This upright carries one side of a gantry with a control box, a lidar hoop, a lamp and a hand pendant's holder on a driverless truck; people may push the gantry with 500 N. From the lower front of four M10 bolts, spaced 64 mm back and 144 mm up, the box's M6 screws are 39 and 82 mm back, 445 and 757 mm up; its stop button, needing a 48 mm opening, is at 138 and 456; the lamp's cable at 144 and 816, between M4 screws 56 mm apart on a 30° tilt; and the holder's M5 screws at 44 and 100, 175 mm up. A 38 mm hoop tube is fixed inside, 42 mm back from 798 mm up, a 60 mm cable duct 46 mm back between 189 and 409 mm, a cover screw behind must be reached at 83 and 79, and the box's door frame fills the space up to 14 mm back.

All these fixings lie in one plane, so one laser-cut plate can hold them without a frame of tubes. It is 8 mm S355, thick enough to tap for the lamp and the pendant's holder.

The main strip is 103 mm deep. Pushed fore and aft, each plate takes 250 N about 0.8 m above its narrowest part, which gives 14 MPa. Sideways it is weak by itself, but the box above and the bolts below hold both ends. Over the 265 mm between them, 250 N bends it with about 30 MPa.

The outline widens only where something needs it: forward at the foot for the front bolts, and rearward behind the stop button and at the lamp. Its front edge stays 1 mm behind the door frame. A 14 mm hole lets a key through to the cover screw.

CAD program (CadQuery, mm):

```python
"""Left side plate.

x runs back and y up, with the lower front M10 bolt at (208, 696); the outer face lies on z = 0.
"""

import math
import cadquery as cq

SIDES = (-1, 1)
CLEAR = {3: 3.4, 4: 4.5, 5: 5.5, 6: 6.6, 8: 9, 10: 11, 12: 13.5}  # ISO 273 medium
COVER_SCREW_Z = 775
COVER_ACCESS, COVER_ACCESS_D = (291, COVER_SCREW_Z), 14  # way through the gantry to the top cover's screws
PLATE_T = 8
PLATE_FRONT = 223
PLATE_BACK = 326
PLATE_TOP = 1640
PLATE_BULGE, PLATE_FOOT = (385, 1110, 1420), (162, 620, 824)
GANTRY_BOLTS = [(y, z) for y in (208, 272) for z in (696, 840)]
LAMP_LEAD = 9
LAMP_HOLES = 56
LAMP_TILT = 30
SIDE_LAMP = (352, 1512)
STOP_AT = (346, 1152)
STOP_WAY = 48
PENDANT_Y = 280
PENDANT_Z = 917
HOLDER_H = 60
HOLDER_HOLES = 56
CASE_SCREWS = [(y, z) for y in (247, 290) for z in (1141, 1453)]


def circle_of(diameter, count, start=0):
    return [(diameter / 2 * math.cos(a), diameter / 2 * math.sin(a)) for a in (math.radians(start + 360 * k / count) for k in range(count))]


def outline(thickness, *corners):
    """A polygonal plate; a third number rounds that corner."""
    body = cq.Workplane("XY").polyline([c[:2] for c in corners]).close().extrude(thickness)
    for corner in corners:
        if len(corner) > 2:
            x, y, radius = corner
            body = body.edges("|Z").edges(cq.selectors.NearestToPointSelector((x, y, thickness / 2))).fillet(radius)
    return body


HOLDER_SCREWS = [(PENDANT_Y + s * HOLDER_HOLES / 2, PENDANT_Z - HOLDER_H + 14) for s in SIDES]

(bulge, bulge_low, bulge_top), (toe, sole, knee), (lamp_y, lamp_z) = PLATE_BULGE, PLATE_FOOT, SIDE_LAMP
plate = outline(
    PLATE_T,
    (toe, sole, 10), (252, sole, 20), (PLATE_BACK - 4, sole + 70, 30), (PLATE_BACK, bulge_low - 40, 30), (bulge, bulge_low, 20), (bulge, bulge_top, 20), (PLATE_BACK + 10, bulge_top + 50, 6),
    (lamp_y + 34, lamp_z - 26, 10), (lamp_y + 34, lamp_z + 26, 12), (PLATE_BACK, lamp_z + 30, 8), (PLATE_BACK, PLATE_TOP, 16), (PLATE_FRONT, PLATE_TOP, 16), (PLATE_FRONT, knee + 62, 30), (toe, knee + 12, 30),
)
plate = (
    plate.faces(">Z").workplane(origin=(0, 0, PLATE_T))
    .pushPoints(GANTRY_BOLTS).hole(CLEAR[10])
    .pushPoints([COVER_ACCESS]).hole(COVER_ACCESS_D)
    .pushPoints(CASE_SCREWS).hole(CLEAR[6])
    .pushPoints([STOP_AT]).hole(STOP_WAY)
    .pushPoints([SIDE_LAMP]).hole(LAMP_LEAD)
    .pushPoints([(lamp_y + y, lamp_z + z) for y, z in circle_of(LAMP_HOLES, 2, LAMP_TILT)]).hole(4)
    .pushPoints(HOLDER_SCREWS).hole(5)
)

result = plate
```
